Liquid that leaves the top of a flow cytometer's measuring capillary has to pass into a waste hose without a drop reaching the optics below. The capillary is quartz, 3 mm across, and ends 1.5 mm above the top face of an aluminium block; round it that face has a recess of 10 mm, 2 deep, with a 3.4 mm hole in its floor, and M3 threads 7.8 deep at 9.5 mm to either side. A 3 x 1 O-ring seals on the quartz, which must not be touched by anything hard, and a 1/4-28 flat-bottom hose fitting enters from above on the same axis; pressure reaches 0.8 bar when the outlet is shut, dilute bleach runs through daily, particles measure up to 50 micrometres, and 400 pieces are needed a year.

Quartz chips under a hard edge, so the cap is centred by the block and only the O-ring touches the capillary. A pilot of 9.96 mm fits the 10 mm recess. It is 1.9 long, 0.1 short of the recess's floor, so that the flange lands first. The hole for the quartz is 3.4 mm, 0.2 clear all round, and ends 0.6 above its tip.

The O-ring's gland is 4.6 mm wide. That leaves 0.8 mm for a 1 mm cord, a squeeze of 20%, and the recess's floor closes the gland from below. At 0.8 bar the liquid lifts the cap with 0.08 × π × 2.3² = 1.3 N, so two M3 screws in a 3 mm flange are ample.

A 13 mm boss holds the threaded port, 6.5 deep, and just clears the screw heads. A 0.8 mm bore joins port and capillary, wide enough for any particle. The cap is turned from PEEK, for the bleach.

The model, in build123d:

```python
"""Outlet cap."""

from build123d import *

CLEAR = {2.5: 2.9, 3: 3.4, 4: 4.5, 5: 5.5}
PORT = 6.35
PORT_DEEP = 6.5
BARB_BORE = 0.8
CAP_SCREWS = [(-9.5, 0), (9.5, 0)]
CAP_T = 3
CAP_PILOT = (10, 2)
CAPILLARY = 3
CAPILLARY_SEAT = 4
GLAND = (4.6, 1.3)
X = Vector(1, 0, 0)
Z = Vector(0, 0, 1)
BELOW = (Align.CENTER, Align.CENTER, Align.MAX)
CUT = Mode.SUBTRACT


def facing(way, *point):
    """A place whose z points that way; if that is level, its y points up."""
    return Plane(point, x_dir=X if abs(way.Z) == 1 else Z.cross(way), z_dir=way).location


def turned(profile):
    """A piece of revolution, by its corners (r, z)."""
    with BuildPart() as part:
        with BuildSketch(Plane.XZ):
            Polygon(profile, align=None)
        revolve(axis=Axis.Z)
    return part.part


def bores(places, d, depth):
    """Holes in the open part, each down from a place on its surface."""
    with Locations(places):
        Cylinder(d / 2, depth, align=BELOW, mode=CUT)


CAP_TOP, CAP_LOW, GLASS_WAY = 12, 0.1 - CAP_PILOT[1], CAPILLARY + 0.4  # the pilot centres the cap, and only the O-ring touches the quartz
CAP = [(CAP_PILOT[0] / 2 - 0.02, CAP_LOW), (CAP_PILOT[0] / 2 - 0.02, 0), (13, 0), (13, CAP_T), (6.5, CAP_T), (6.5, CAP_TOP)]

with BuildPart() as cap:
    add(turned(CAP + [(BARB_BORE / 2, CAP_TOP), (BARB_BORE / 2, CAP_LOW)]))
    bores(Pos(0, 0, CAP_TOP), PORT, PORT_DEEP)
    bores(facing(-Z, 0, 0, CAP_LOW), GLASS_WAY, CAPILLARY_SEAT)
    bores(facing(-Z, 0, 0, CAP_LOW), *GLAND)  # O-ring 3 x 1, squeezed by a fifth
    bores([Pos(x, y, CAP_T) for x, y in CAP_SCREWS], CLEAR[3], CAP_T)

result = cap.part
```
